A spacer in a servomotor's encoder. It holds the sensor board at the right distance from a spinning glass disc, and keeps dust from the disc. Datum: the three bosses of the motor's rear shield on which it stands.
- Shield: a round pilot, 31.97 mm across and 2 mm high, centres it.
- Board: underside 13 mm from the datum, within 0.08 mm; 1.6 mm thick, with two 1.7 mm locating holes at radius 17.05 mm, at 215 and 325°.
- Three M2.5 screws pass through board and frame at radius 19.7 mm, at 25, 155 and 270°.
- Disc: 26 mm across, 9.5 to 10.5 mm from the datum, up to 5,000 rpm.
- A cover leaves 52 mm across.
- Up to 90 °C for years, without settling under the screws.
- 20,000 a year.

The height must stay put at 90 °C under screw load, which rules out ordinary nylon. PPS with 40% glass creeps little and moulds to close sizes. At 20,000 a year a mould gives ring, posts and pegs in one shot, where a turned metal ring would need several operations.

A closed ring keeps dust out. Its bore is 32.15 mm at the foot, for 0.18 mm of play on the pilot, and leaves the disc 3 mm all round. The wall is 1.9 mm at the foot and about 1.6 mm at the top, after 0.6° of draft on both sides.

Three posts, 6 mm across at the foot, merge with the ring and take the screws' clamping force straight down to the bosses. The holes narrow to 2.8 mm at the top, next to the board.

Two tapered pegs, 1.5 mm at the root and as high as the board is thick, place the sensor over its track.

CAD program (build123d, mm):

```python
"""Encoder frame. Carries the board over the disc, and keeps dust off it."""

import math
from build123d import *

M2_5_CLEAR = 2.8
REAR_W = 8
REAR_BEARING_AT = 68.7
WAVE_HIGH = 0.7
SLIGHT_DRAFT = 0.6
HUB_AT = 80
SHIELD_AT = 66
SHIELD_SEAT = REAR_BEARING_AT + REAR_W + WAVE_HIGH - SHIELD_AT  # top of the shield's three bosses, on which the frame stands
EAR_RADIUS = 19.7
ENCODER_SCREW_ANGLES = (25, 155, 270)
BOARD_T = 1.6
HUB_L = 6.9
DISC_T = 1
DISC_AT = HUB_AT + HUB_L
SENSOR_H = 0.9
SENSOR_GAP = 1.6
ENCODER_FRAME_AT, ENCODER_BOARD_AT = SHIELD_AT + SHIELD_SEAT, DISC_AT + DISC_T + SENSOR_GAP + SENSOR_H
ENCODER_FRAME_H = ENCODER_BOARD_AT - ENCODER_FRAME_AT
ENCODER_FRAME_ID, ENCODER_FRAME_WALL, ENCODER_POST_D = 32.15, 1.9, 6
ENCODER_PEG_D = 1.5
ENCODER_PEG_RADIUS = 17.05
ENCODER_PEG_ANGLES = (215, 325)
BASE = (Align.CENTER, Align.CENTER, Align.MIN)


def polar(radius, angle, across=0):
    """The point at a radius and an angle, moved across its ray."""
    c, s = math.cos(math.radians(angle)), math.sin(math.radians(angle))
    return radius * c - across * s, radius * s + across * c


def lean(height, draft):
    return height * math.tan(math.radians(draft))


inner, slope = ENCODER_FRAME_ID / 2, lean(ENCODER_FRAME_H, SLIGHT_DRAFT)
posts = [polar(EAR_RADIUS, angle) for angle in ENCODER_SCREW_ANGLES]
with BuildPart() as frame:
    Cone(inner + ENCODER_FRAME_WALL, inner + ENCODER_FRAME_WALL - slope, ENCODER_FRAME_H, align=BASE)
    with Locations(posts):
        Cone(ENCODER_POST_D / 2, ENCODER_POST_D / 2 - slope, ENCODER_FRAME_H, align=BASE)
        Cone(M2_5_CLEAR / 2 + slope, M2_5_CLEAR / 2, ENCODER_FRAME_H, align=BASE, mode=Mode.SUBTRACT)
    Cone(inner, inner + slope, ENCODER_FRAME_H, align=BASE, mode=Mode.SUBTRACT)
    with Locations([(*polar(ENCODER_PEG_RADIUS, angle), ENCODER_FRAME_H) for angle in ENCODER_PEG_ANGLES]):
        Cone(ENCODER_PEG_D / 2, ENCODER_PEG_D / 2 - 0.1, BOARD_T, align=BASE)

result = frame.part
```
